As the top of a magnetic bench rack, this part guides four tubes, 12.0 to 12.4 mm in diameter, that are pressed toward the centreline against the backs of their holes at y ±5.75 mm, with hole centres at x ±11.75, y ±12.25 mm. It stands on a wall 68 x 21 mm, over a plastic clip plate 48 mm long, 3.2 mm thick and up to 39.7 mm wide that lies on the same wall; from the wall's top, 3 mm pins rise 7 mm at (-20, -1.5) and (20, 1.5), and M3 screws rise 4.5 mm at (±29, 0). A hand may rest on its middle with 50 N, spills must wipe off with ethanol, the liquid level must stay readable from the front and back, the footprint limit is 80 x 50 mm, and the yearly need is 500.

The hole centres and the back faces fix the holes at 13 mm, which leaves 0.6 mm of play for the largest tube. Their mouths are rounded to 1 mm to lead the tubes in.

The plate is aluminium 6061-T6, 70 x 40 x 9.5 mm, milled from flat bar in two set-ups and anodised. Its thick ends stand on the wall. Between them, a relief 50 mm long and 3.2 mm deep takes the clip plate and runs out at front and back, so a cutter passes straight through. The 6.3 mm left above it sees about 4 MPa between the holes under 50 N.

Slots 2.5 mm wide show the liquid level. The rim beside them is only about 1.5 mm thick, so a fall can dent it.

The screws enter blind threads, drilled 8 mm deep, which keeps the top closed. The pin holes also end 8 mm above the wall, 1 mm beyond the pins.

The model, in build123d:

```python
"""Top plate."""

from build123d import *

LENGTH, WIDTH, CORNER_R, EDGE_R = 70, 40, 10, 1
PITCH_X, PITCH_Y = 23.5, 24.5
HOLE_D = 13  # 12x75 tube hole
CLIP_T = 3.2
TOP_T = 9.5
RELIEF_L, RELIEF_DEPTH, STEP_R = 50, CLIP_T, 1
SLOT_W, LIP_R = 2.5, 0.6
SCREW_D = 3
SCREW_SPAN = 58
THREAD_PITCH, TAP_DEPTH, TAP_DRILL_DEPTH = 0.5, 7, 8
TAP_DRILL_D = SCREW_D - THREAD_PITCH
DOWEL_SPAN, DOWEL_STAGGER = 40, 3  # staggered, so that the clip plate fits only with its lead-ins up
DOWEL_SLIP_D, DOWEL_SLIP_DEPTH = 3.1, 8


def grid(span_x, span_y=0):
    """Two places on the x axis, or four about the origin, front row first."""
    rows = (-span_y / 2, span_y / 2) if span_y else (0,)
    return [(x, y) for y in rows for x in (-span_x / 2, span_x / 2)]


PLACES = grid(PITCH_X, PITCH_Y)
SCREWS = grid(SCREW_SPAN)
DOWELS = [(way * DOWEL_SPAN / 2, way * DOWEL_STAGGER / 2) for way in (-1, 1)]  # looking at either end of the wall
DOWELS_TURNED = [(x, -y) for x, y in DOWELS]  # looking at the face that meets it

with BuildPart() as hole:  # tube hole with its rounded mouth
    with BuildSketch(Plane.XZ):
        Rectangle(HOLE_D / 2 + EDGE_R, TOP_T, align=Align.MIN)
        with Locations((HOLE_D / 2 + TOP_T, 0)):
            RectangleRounded(2 * TOP_T, 2 * TOP_T, EDGE_R, mode=Mode.SUBTRACT)
    revolve(axis=Axis.Z)
with BuildSketch() as lands:  # the thick ends, which stand on the wall
    RectangleRounded(LENGTH, WIDTH, CORNER_R)
    Rectangle(RELIEF_L, WIDTH, mode=Mode.SUBTRACT)
    fillet(lands.vertices().filter_by(lambda v: abs(v.Y) > WIDTH / 2 - STEP_R), STEP_R)
with BuildPart() as top:
    with BuildSketch() as slotted:
        RectangleRounded(LENGTH, WIDTH, CORNER_R)
        with Locations(grid(PITCH_X, WIDTH)):  # viewing slots
            Rectangle(SLOT_W, HOLE_D, mode=Mode.SUBTRACT)
    extrude(amount=TOP_T)
    fillet(top.edges().group_by(Axis.Z)[-1], EDGE_R)
    with Locations(PLACES):
        add(hole.part, mode=Mode.SUBTRACT)
    with BuildSketch() as lips:  # rounded where hole, slot and edge meet
        add(slotted.sketch)
        with Locations(PLACES):
            Circle(HOLE_D / 2, mode=Mode.SUBTRACT)
        fillet(lips.vertices().filter_by(lambda v: abs(abs(v.X) - PITCH_X / 2) < SLOT_W), LIP_R)
    extrude(amount=TOP_T, mode=Mode.INTERSECT)
    with BuildSketch():  # relief
        Rectangle(LENGTH, WIDTH)
        add(lands.sketch, mode=Mode.SUBTRACT)
    extrude(amount=RELIEF_DEPTH, mode=Mode.SUBTRACT)
    with Locations(-Plane.XY):
        with Locations(SCREWS):
            Hole(SCREW_D / 2, TAP_DEPTH)
            Hole(TAP_DRILL_D / 2, TAP_DRILL_DEPTH)
        with Locations(DOWELS_TURNED):
            Hole(DOWEL_SLIP_D / 2, DOWEL_SLIP_DEPTH)

result = top.part
```
